A milling stand's graduated dial is locked to its handwheel by this nut, which the user slackens and tightens with two fingers each time the dial is zeroed. It sits on the wheel's flat top, 8 mm from the centre, over a 3.7 mm hole from which a 6-32 screw stands up 7.2 mm; the screw is kept from turning below. There is 20 mm of free space all round the screw, hands may be oily, and the shop needs 1,000 a year.

Oily fingers need a knurl and room to get round it. I put a knurled disc, 15 mm across and 3.5 mm thick, on a stem 10 mm across and 4 mm high, so the grip stands clear of the wheel.

The whole nut is 7.5 mm tall. It covers the screw's end by 0.3 mm, so no sharp thread sticks out, and uses all 7.2 mm of thread, about two diameters. That is ample for aluminium tightened by finger: 0.2 Nm gives roughly 285 N of clamping.

The stem spreads this over a ring between the 3.7 mm hole and 10 mm, about 68 mm², or 4 MPa on the wheel.

It is turned, knurled and tapped right through from bar, and anodised clear. The disc's edges have 0.4 mm chamfers.

The part in CadQuery (millimetres):

```python
"""Thumb nut."""

import cadquery as cq

EDGE = 0.4  # chamfer of turned edges
NO6_D = 3.5
THUMB_D = 15
THUMB_H = 7.5
STEM_D = 10
STEM_H = 4

nut = (
    cq.Workplane("XY", origin=(0, 0, STEM_H))
    .circle(THUMB_D / 2)
    .extrude(THUMB_H - STEM_H)
    .edges("%CIRCLE")
    .chamfer(EDGE)
    .faces("<Z")
    .workplane()
    .circle(STEM_D / 2)
    .extrude(STEM_H)
    .faces(">Z")
    .workplane()
    .hole(NO6_D)
)

result = nut
```
